The cap covers the encoder at the back of a motor and carries the signal connector. Datum: the rear bracket's outer face, on the axis; z rearward, y up.

- Bracket: a round pad, 72 mm across and 2 mm high, centres the cap; M3 threads at x ±37, y ±24.5.
- The bracket's own screws, at x ±33.5, y ±58, have washers 9.2 mm across and must stay free.
- A 1.5 mm foam gasket under the foot must be squeezed to 1 mm, whatever the torque.
- Inside: encoder 50 mm across, with its cable loop reaching z 40.
- Connector: upright, axis at z 26; flange 38 mm square, four M3 screws 29.4 mm apart; its rear barrel is 30 mm across and its solder cups reach 10.5 mm below the flange.
- The machine leaves room to z 70.
- IP65, oil mist. 12,000 a year.

A round hood and a square tower in one thin-walled piece mean a die casting, here in A380. The core forms the room for the encoder, and one slide forms the well in the tower's top.

The hood is 79 mm across over a 72.5 mm bore, which slips over the pad with 0.25 mm all round. It is 45 mm long with a 3 mm end wall, so its inside reaches z 43 and clears the cable loop.

The tower is 42 mm wide: enough for the connector's flange, and clear of the bracket's washers, which leave 57.8 mm between them. Its top lies 61.5 mm above the axis. The well opens into the hood for the wires, with a boss in each corner for an M3 thread 8 mm deep. A pocket thins the tower's front wall.

At each screw the 82 by 80 mm foot has a stop 1 mm high that rests on the bracket. The stops, not the torque, set the foam's squeeze.

The part in build123d (millimetres):

```python
"""Encoder cap. z = 0 is the foot's face, 1 mm behind the bracket's outer face. FRAME_END, BRACKET_END, CAP_AT and ENCODER_SOCKET_AT count from the motor's mounting face."""

import math
from build123d import *

TAP_DRILL = {3: 2.5, 4: 3.3, 5: 4.2}
PITCH = {3: 0.5, 4: 0.7, 5: 0.8}
CLEAR = {3: 3.4, 4: 4.5, 5: 5.5}
DRILL_POINT = 140
STOCK = 0.6  # on the cast faces that are machined
DRAFT_OUT, DRAFT_IN = 1.5, 3
CAST_FILLET, FLOOR_FILLET = 1.5, 0.8
STOP_H = 1
SIDE = 130
FRAME_END = 149
BRACKET_T = 6
BRACKET_END = FRAME_END + BRACKET_T
PAD_D = 72
SHELL_TAP = 8
CAP_AT = BRACKET_END + STOP_H
CAP_L, CAP_D, CAP_WALL, CAP_EDGE_R = 45, 79, 3, 2
CAP_BORE = PAD_D + 0.5
FOOT_W, FOOT_H, FOOT_T, FOOT_NOTCH, FOOT_NOTCH_R = 82, 80, 4.5, 28, 4
CAP_SCREW_X, CAP_SCREW_Y = 37, 24.5
STOP_EDGE = 2.5  # from a screw to the inner sides of its stop
TOWER_W, TOWER_TOP, TOWER_FROM, TOWER_BLEND = 42, 61.5, 2, 2.5
TOWER_POCKET_H = 4
ENCODER_SOCKET_AT = 181
WELL_W, WELL_BOSS_R = 34, 3  # well under the connector
SHELL_HOLES = 29.4
CAP_SPOTS = [(i * CAP_SCREW_X, j * CAP_SCREW_Y) for i in (-1, 1) for j in (-1, 1)]
SHELL_SPOTS = [(i * SHELL_HOLES / 2, j * SHELL_HOLES / 2) for i in (-1, 1) for j in (-1, 1)]
UNDER_FACE = (Align.CENTER, Align.CENTER, Align.MAX)


def half_section(points):
    """A closed outline of (radius, z), to be revolved about z."""
    with BuildSketch(Plane.XZ) as section:
        with BuildLine():
            Polyline(*points, close=True)
        make_face()
    return section.sketch


def point_length(d):
    """The length of a drill's cone."""
    return d / 2 / math.tan(math.radians(DRILL_POINT / 2))


def drilled_depth(size, depth):
    """A blind tapped hole is drilled three pitches past its thread."""
    return depth + 3 * PITCH[size]


def tapped_hole(size, depth):
    """A blind tapped hole from z = 0 downward, to be subtracted."""
    core, floor = TAP_DRILL[size] / 2, drilled_depth(size, depth)
    with BuildPart() as hole:
        revolve(half_section([(0, 0), (size / 2, 0), (size / 2, -depth), (core, -depth), (core, -floor), (0, -floor - point_length(2 * core))]), Axis.Z)
    return hole.part


def die_core(face, depth, angle):
    """The core for a cast pocket: it narrows from its mouth, that face, to a rounded floor; depth runs along z."""
    with BuildPart() as core:
        extrude(face, depth, dir=(0, 0, 1))
        draft(core.faces().filter_by(Plane.XY, reverse=True), Plane(face.center(), z_dir=(0, 0, depth)), angle)
        fillet(core.faces().sort_by(Axis.Z)[-1 if depth > 0 else 0].edges(), FLOOR_FILLET)
    return core.part


def notched_square(width, height, notch, inner_r, outer_r):
    """A square with a rounded recess at each corner."""
    with BuildSketch() as outline:
        Rectangle(width, 2 * notch)
        Rectangle(2 * notch, height)
        inner = outline.vertices().filter_by(lambda v: abs(abs(v.X) - abs(v.Y)) < 0.01)
        outer = [v for v in outline.vertices() if v not in inner]
        fillet(inner, inner_r)
        fillet(outline.vertices().filter_by(lambda v: any((Vector(v) - Vector(o)).length < 0.01 for o in outer)), outer_r)
    return outline.sketch


def foot_cut(stops):
    """What the mill takes from a foot: all under z = 0 but the stops."""
    with BuildPart() as cut:
        Box(SIDE, SIDE, 3 * STOP_H, align=UNDER_FACE)
        extrude(stops, -STOP_H, mode=Mode.SUBTRACT)
    return cut.part


def well_outline():
    """The room under a receptacle, with a boss in each corner for its screws."""
    with BuildSketch() as well:
        Rectangle(WELL_W, WELL_W)
        for x, y in SHELL_SPOTS:
            with Locations((x + math.copysign(WELL_BOSS_R, x), y + math.copysign(WELL_BOSS_R, y))):
                RectangleRounded(4 * WELL_BOSS_R, 4 * WELL_BOSS_R, WELL_BOSS_R, mode=Mode.SUBTRACT)
        fillet(well.vertices().filter_by(lambda v: max(abs(v.X), abs(v.Y)) > WELL_W / 2 - 0.01), 1.2)
    return well.sketch


TOWER_FACE = Plane((0, TOWER_TOP, ENCODER_SOCKET_AT - CAP_AT), x_dir=(0, 0, 1), z_dir=(0, 1, 0))


def cap_foot():
    return notched_square(FOOT_W, FOOT_H, FOOT_NOTCH, FOOT_NOTCH_R, CAST_FILLET)


def cap_stops(grow=0):
    """A square over each corner of the foot, where it stands on the bracket."""
    with BuildSketch() as stops:
        with Locations([(x + math.copysign(FOOT_T, x), y + math.copysign(FOOT_T, y)) for x, y in CAP_SPOTS]):
            Rectangle(2 * (FOOT_T + STOP_EDGE), 2 * (FOOT_T + STOP_EDGE))
        if grow:
            offset(amount=grow)
    return stops.sketch


def cap_room():
    """What the die's core leaves free for the encoder."""
    with BuildPart() as room:
        with BuildSketch(Plane.XY.offset(-STOCK)):
            Circle(CAP_BORE / 2 + STOCK * math.tan(math.radians(DRAFT_OUT)))
        extrude(amount=CAP_L - CAP_WALL + STOCK, taper=DRAFT_OUT)
        fillet(room.edges().group_by(Axis.Z)[-1], 2 * CAST_FILLET)
    return room.part


def tower_well():
    """What the die's slide leaves free in the tower."""
    with BuildPart() as well:
        extrude(TOWER_FACE.offset(STOCK) * well_outline(), -TOWER_TOP * 0.6, taper=1)
    return well.part


def tower_pocket():
    """Thins the tower's front wall."""
    with BuildSketch(Plane.XY.offset(TOWER_FROM)) as mouth:
        with Locations((0, FOOT_H / 2 + STOCK)):
            RectangleRounded(TOWER_W - 2 * CAP_WALL, TOWER_TOP - FOOT_H / 2 - STOCK - CAP_WALL, CAST_FILLET, align=(Align.CENTER, Align.MIN))
    return die_core(mouth.sketch.face(), TOWER_POCKET_H, 2 * DRAFT_IN)


def cap_casting():
    """The cap as it leaves the die, which parts at the tower's front face; a slide forms the tower's top."""
    with BuildPart() as casting:
        with BuildSketch(Plane.XY.offset(TOWER_FROM)) as outline:
            Circle(CAP_D / 2)
            Rectangle(TOWER_W, 2 * TOWER_TOP, align=(Align.CENTER, Align.MIN))
            fillet(outline.vertices().filter_by(lambda v: 1 < v.Y < TOWER_TOP), TOWER_BLEND)
        extrude(amount=CAP_L - TOWER_FROM, taper=1)
        fillet(casting.edges().group_by(Axis.Z)[-1].filter_by(lambda e: e.center().Y < 1.5 * TOWER_TOP), CAP_EDGE_R)
        split(bisect_by=TOWER_FACE.offset(STOCK), keep=Keep.BOTTOM)
        extrude(Plane.XY.offset(-STOCK) * cap_foot(), FOOT_T + STOCK)
        with BuildSketch(Plane.XY.offset(-STOCK)):
            add(cap_foot())
            add(cap_stops(STOCK), mode=Mode.INTERSECT)
        extrude(amount=-STOP_H, taper=DRAFT_IN)
        add(cap_room(), mode=Mode.SUBTRACT)
        add([tower_well(), tower_pocket()], mode=Mode.SUBTRACT)
    return casting.part


with BuildPart() as cap:
    add(cap_casting())
    add(foot_cut(cap_stops()), mode=Mode.SUBTRACT)
    split(bisect_by=TOWER_FACE, keep=Keep.BOTTOM)
    with Locations([(x, y, FOOT_T) for x, y in CAP_SPOTS]):
        Hole(CLEAR[3] / 2, FOOT_T + STOP_H)
    with Locations(TOWER_FACE):
        with Locations(SHELL_SPOTS):
            add(tapped_hole(3, SHELL_TAP), mode=Mode.SUBTRACT)

result = cap.part
```
